- Carries a cart's 24 battery cells, 17.5 kg each, hung under the frame. The whole pack weighs about 505 kg.
- Datum: floor, under the pack's middle; x across, y to the rear.
- Cells are 128 x 181 x 310 mm, chamfered 3 mm round the bottom, six across and four along, with 5 mm for foam in every gap and all round. Separate end walls are welded in.
- Two frame rails, 60 mm wide and centred at x = ±460 mm, have their undersides at 297 mm. They have M12 threads at y = ±110 and ±330 mm, and a 30 mm guide pin at y = 0.
- The frame beams above leave 820 mm between them.
- It is fitted and removed from below on a lift table, and must also be liftable by four shackles.
- A fuse box fixes to the left (+x) side with two M6 screws, 130 mm apart in height, centred at y = -220 mm and z = 190 mm.
- Nothing lower than 45 mm.
- 60 a year.

The pack hangs between two rails, so a hat section suits it: floor, two walls, and flanges that bolt up under the rails. It is one piece of 6 mm S235, laser cut and bent four times to an 8 mm inner radius, then powder coated after welding.

Inside it is 803 mm wide for six cells with their gaps. The floor's underside is at 54 mm. Taken as a plain strip under 420 kg of cells it sees 89 MPa, and the welded end walls stiffen it further.

The flanges reach out to 495 mm. They have eight 14 mm holes for the M12 bolts, and two of 32 mm that pass over the guide pins with 2 mm of play. Four 24 mm holes take the shackles.

Four 20 mm drains in the floor let out water or acid. The left wall is tapped M6 for the fuse box.

The model, in FreeCAD:

```python
"""Battery tray."""

import FreeCAD as App
import Part
from FreeCAD import Vector

HEIGHT = 490
DECK_T = 8
CHANNEL_H = 160
FRAME_TOP = HEIGHT - DECK_T
FRAME_LOW = FRAME_TOP - CHANNEL_H
BEAM_X = 460
CELL_W = 128
CELL_L = 181
COLUMNS = 6
CELL_GAP = 5
PITCH_X, PITCH_Y = CELL_W + CELL_GAP, CELL_L + CELL_GAP
TRAY_IN = (COLUMNS * PITCH_X + CELL_GAP) / 2
TRAY_T = 6
TRAY_R = 8
TRAY_OUT = 495
TRAY_L = 776
TRAY_Z = 54
RAIL_H = 25
TRAY_BOLTS = (-330, -110, 110, 330)
GUIDE_D = 30
GUIDE_PLAY = 2
TRAY_EYE, TRAY_EYE_Y = 24, 270  # for four shackles
TRAY_TOP, CELL_Z = FRAME_LOW - RAIL_H, TRAY_Z + TRAY_T
FUSE_BOX_Y = -220
FUSE_BOX_Z = 190
FUSE_SCREWS = 130
CLEAR = {3: 3.4, 4: 4.5, 5: 5.5, 6: 6.6, 8: 9, 10: 11, 12: 13.5, 16: 17.5}
SIDES = (1, -1)
DOWN = Vector(0, 0, -1)


def corners_of(w, h):
    return [(u * w / 2, v * h / 2) for u in SIDES for v in SIDES]


def shape(points, y):
    """A face across the y axis through corners (x, z) or (x, z, radius); rounded corners are square."""
    spots = [Vector(p[0], y, p[1]) for p in points]
    corners = []
    for i, (p, spot) in enumerate(zip(points, spots)):
        if len(p) == 2:
            corners.append([spot])
            continue
        radius = p[2]
        back = (spots[i - 1] - spot).normalize()
        ahead = (spots[(i + 1) % len(spots)] - spot).normalize()
        center = spot + (back + ahead) * radius
        middle = center - (back + ahead).normalize() * radius
        corners.append([spot + back * radius, middle, spot + ahead * radius])
    edges = []
    for corner, following in zip(corners, corners[1:] + corners[:1]):
        if len(corner) == 3:
            edges.append(Part.Arc(*corner).toShape())
        edges.append(Part.LineSegment(corner[-1], following[0]).toShape())
    return Part.Face(Part.Wire(edges))


def folded(path, t, r, y):
    """The section of a bent sheet: one face follows the path, the metal lies to its left, r is the inner radius."""
    ways = [(Vector(*b, 0) - Vector(*a, 0)).normalize() for a, b in zip(path, path[1:])]
    near, far = [], []
    for point, a, b in zip(path, ways[:1] + ways, ways + ways[-1:]):
        left = Vector(-a.y - b.y, a.x + b.x, 0) * (1 / (1 + a.dot(b)))
        bend = a.cross(b).z
        radii = [(), ()] if abs(bend) < 1e-6 else [(r + t,), (r,)] if bend > 0 else [(r,), (r + t,)]
        near.append((*point, *radii[0]))
        far.append((point[0] + t * left.x, point[1] + t * left.y, *radii[1]))
    return shape(near + far[::-1], y)


def drills(d, depth, places, way=DOWN):
    """Cutters for holes that go the given way from each place."""
    return [Part.makeCylinder(d / 2, depth, Vector(*place), way) for place in places]


wall_x, flange = TRAY_IN + TRAY_T, TRAY_TOP - TRAY_T
path = [(-TRAY_OUT, flange), (-wall_x, flange), (-wall_x, TRAY_Z), (wall_x, TRAY_Z), (wall_x, flange), (TRAY_OUT, flange)]
tray = folded(path, TRAY_T, TRAY_R, -TRAY_L / 2).extrude(Vector(0, TRAY_L, 0))

holes = drills(CLEAR[12] + 0.5, TRAY_T, [(side * BEAM_X, y, TRAY_TOP) for side in SIDES for y in TRAY_BOLTS])
holes += drills(GUIDE_D + GUIDE_PLAY, TRAY_T, [(side * BEAM_X, 0, TRAY_TOP) for side in SIDES])
holes += drills(TRAY_EYE, TRAY_T, [(x, y, TRAY_TOP) for x, y in corners_of(2 * BEAM_X, 2 * TRAY_EYE_Y)])
holes += drills(20, TRAY_T, [(x, y, CELL_Z) for x, y in corners_of(4 * PITCH_X, 2 * PITCH_Y)])  # drains
holes += drills(6, TRAY_T, [(wall_x, FUSE_BOX_Y, FUSE_BOX_Z + side * FUSE_SCREWS / 2) for side in SIDES], Vector(-1, 0, 0))

result = tray.cut(holes)
Part.show(result)
```
